This is the foot under a floor track that carries a heavy moving table. Positions are measured outward from the track's centreline.

Two upright cross plates, each 15 thick and 140 apart between centres, stand on the foot and are welded to it. Their lower edges run from 850 to 1,110. Between them, an M24 floor anchor comes up at 1,070, with a 44 mm washer and a nut 36 across flats. An M20 levelling screw bears on the floor at 1,000.

The foot is set 25 above rough concrete on that screw, then grouted underneath. Once grouted it carries up to 9 kN; before that, the screw alone holds about 1.9 kN. The table's drive adds 0.6 kN along the track. We build 36 a year.

The foot has four jobs: a weld seat for two plates, a nut for the levelling screw, a seat for the anchor's washer, and a bearing face on the grout.

It is 300 mm long, from 830 to 1,130, so each cross plate has 20 mm for the weld at either end. At 240 mm wide it leaves 42 mm outside each plate. On that area 9 kN is only 0.13 MPa on the grout.

The thickness is 30 mm of S355, so the M20 thread is cut straight into the plate at one and a half diameters, and no loose nut is needed under it. The anchor passes through a 25 mm hole. Both holes lie on the middle line, where the 125 mm gap between the plates admits a spanner.

Plates this thick are flame cut, then drilled and tapped in a jig.

The model, in CadQuery:

```python
"""Track pad. The origin is the middle of its underside, 980 out from the track's centreline; x points outward."""

import cadquery as cq

CLEAR = {3: 3.4, 4: 4.5, 5: 5.5, 6: 6.6, 8: 9, 10: 11, 12: 13.5, 16: 17.5, 20: 22, 24: 25}
EDGE_BREAK = 0.3  # the open edges of the large plates are dressed with a hand beveller, as no barrel takes them
SLAB = 30  # flame-cut plates
PAD, PAD_T, PAD_X, ANCHOR_X, JACK_X = (300, 240), SLAB, 980, 1070, 1000

pad = (
    cq.Workplane("XY")
    .box(*PAD, PAD_T, centered=(True, True, False))
    .faces("<Z or >Z")
    .edges()
    .chamfer(EDGE_BREAK)
)
top = pad.faces(">Z").workplane(origin=(0, 0, PAD_T))
pad = top.pushPoints([(ANCHOR_X - PAD_X, 0)]).hole(CLEAR[24])

# Tapped hole
top = pad.faces(">Z").workplane(origin=(0, 0, PAD_T))
pad = top.pushPoints([(JACK_X - PAD_X, 0)]).hole(20)

result = pad
```
